An amplifier box has to be mounted on the flat side of a connector housing on a robot-borne riveting spindle. Seen from the box's centre, both have holes for four M4 screws at ±13 and ±44 mm, and an 8 mm way for a lead at 26 mm to one side. The box is 73 × 111 mm with 6 mm corners. A round plug of 20.5 mm enters it with its axis 13 mm above the box's underside, and runs past the connector's locking lever, whose pins stand 6 mm out from the housing's side. Fingers must be able to turn the plug's ring. Design what goes between box and housing, as light as is sensible, for 400 spindles a year.

Mounted directly, the box would put its plug into the lever: the plug's lower edge would be 2.75 mm from the housing's side, and the pins stand 6 mm out. A spacer 13 mm thick lifts that edge to 15.75 mm and leaves nearly 10 mm for fingers.

The spacer is a plate milled from 6061 flat bar and anodised. It has the outline of the box, so that the box is supported to its edges and no ledge collects dirt.

A window of 36 × 70 mm in the middle saves about 87 g. It leaves 4 mm of wall beside the lead's hole, which therefore stays closed all round. The four screws pass through 4.5 mm holes and clamp box and plate together on the housing. The outer edges have 0.5 mm chamfers.

The part in build123d (millimetres):

```python
"""Box plate."""

from build123d import *

EDGE = 0.5
CLEAR = {3: 3.4, 4: 4.5, 5: 5.5, 6: 6.6}
BOX_W = 73
BOX_H = 111
BOX_R = 6
BOX_PLATE_T = 13
BOX_SCREW = (13, 44)
BOX_LEAD_X = 26
BOX_LEAD_D = 8
BOX_PLATE_ROOM = (36, 70)
CUT = Mode.SUBTRACT


def corners(half_x, half_y):
    return [(a * half_x, b * half_y) for a in (-1, 1) for b in (-1, 1)]


def window(width, low, high, radius):
    with BuildSketch() as sketch:
        with Locations((0, (low + high) / 2)):
            if radius < width / 2:
                RectangleRounded(width, high - low, radius)
            else:
                SlotOverall(high - low, width, rotation=90)
    return sketch.sketch


BOX_SCREWS = corners(*BOX_SCREW)


def box_outline():
    with BuildSketch() as sketch:
        RectangleRounded(BOX_W, BOX_H, BOX_R)
    return sketch.sketch


def box_plate_room():
    return window(BOX_PLATE_ROOM[0], -BOX_PLATE_ROOM[1] / 2, BOX_PLATE_ROOM[1] / 2, 7)


with BuildPart() as plate:
    extrude(box_outline(), BOX_PLATE_T)
    chamfer(plate.edges().filter_by(Plane.XY), EDGE)
    extrude(box_plate_room(), BOX_PLATE_T, mode=CUT)
    with Locations(*BOX_SCREWS):
        Hole(CLEAR[4] / 2)
    with Locations((BOX_LEAD_X, 0)):
        Hole(BOX_LEAD_D / 2)

result = plate.part
```
